In a telescopic mast, 2.5 mm steel ropes turn over sheaves near the top of each stage to raise the next. 320 sheaves are needed a year.

- The rope's two falls are 56 mm apart, and run 6.5 mm from the tube's inner wall.
- The sheave turns on a pressed-in plain bush, 14 mm outside, 12 mm inside and 8 mm long.
- It sits between a spacer, whose face is 1.6 mm from the wall, and a pin head at 9.8 mm.
- A guide pad passes 32 mm above the pin's centre. A slack rope must not climb out under it.
- Each fall pulls 650 N when lifting, and up to 1,900 N at the drive's peak.
- The rope runs at 50 mm/s. The mast is closed and dry, and gets little service.

The rope's path fixes the pitch diameter at 56 mm, 22 times the rope. The groove's root is therefore 53.5 mm across; it is 2.7 mm wide with a round bottom, so the rope is supported without being pinched.

An outside diameter of 60 mm puts the rim 0.75 mm above the rope and 2 mm under the guide pad. A 2.5 mm rope cannot pass that gap, so the pad keeps a slack rope in.

The sheave is 8 mm wide, which leaves 0.1 mm of float at each side. The bush can spoil this: as bought it may be up to 0.25 mm too long, and at 8.25 mm it would jam in the 8.2 mm between spacer and pin head. Any bush over 8 mm is therefore faced to 8 mm or just under and deburred before it is pressed in, and none may stand out at either side. To meet the rope's line the groove lies 4.8 mm from the spacer's side, not in the middle. Two falls of 650 N press the bush with 1,300 / (12 × 8) = 13.5 N/mm².

It is turned from free-cutting steel, with seat and groove cut in one chucking so that they run true. A 0.4 mm chamfer leads the bush in.

CAD program (build123d, mm):

```python
"""Sheave. Its axis is z, and z = 0 is its side toward the spacer, 1.7 mm from the tube's inner wall."""

from build123d import *

ROPE_D = 2.5
ROPE_IN = 6.5
SHEAVE_PITCH = 56
SHEAVE_D = 60
SHEAVE_BUSH, SHEAVE_WASHER = (12, 14, 8), (6.4, 18, 1.6)  # 13 N/mm2 on the lower bushes when lifting, and 40 at the drive's peak


def turned(profile):
    """The solid of an outline of (radius, z) about the z axis."""
    with BuildPart() as solid:
        with BuildSketch(Plane.XZ):
            with BuildLine():
                Polyline(*profile, close=True)
            make_face()
        revolve(axis=Axis.Z)
    return solid.part


SHEAVE_W, SHEAVE_SPACER, SHEAVE_FLOAT, SEAT_R = SHEAVE_BUSH[2], SHEAVE_WASHER[2], 0.1, SHEAVE_BUSH[1] / 2  # H7 seat; a bush over 8 long is faced to 8 before it is pressed in
SHEAVE = [(SEAT_R, 0), (SHEAVE_D / 2, 0), (SHEAVE_D / 2, SHEAVE_W), (SEAT_R + 0.4, SHEAVE_W), (SEAT_R, SHEAVE_W - 0.4)]
GROOVE_ROOT, GROOVE_W, GROOVE_Z = (SHEAVE_PITCH - ROPE_D) / 2, ROPE_D + 0.2, ROPE_IN - SHEAVE_SPACER - SHEAVE_FLOAT

with BuildPart() as sheave:
    add(turned(SHEAVE))
    with BuildSketch(Plane.XZ):
        with Locations((GROOVE_ROOT + 5, GROOVE_Z)):
            SlotOverall(10, GROOVE_W)
    revolve(axis=Axis.Z, mode=Mode.SUBTRACT)

result = sheave.part
```
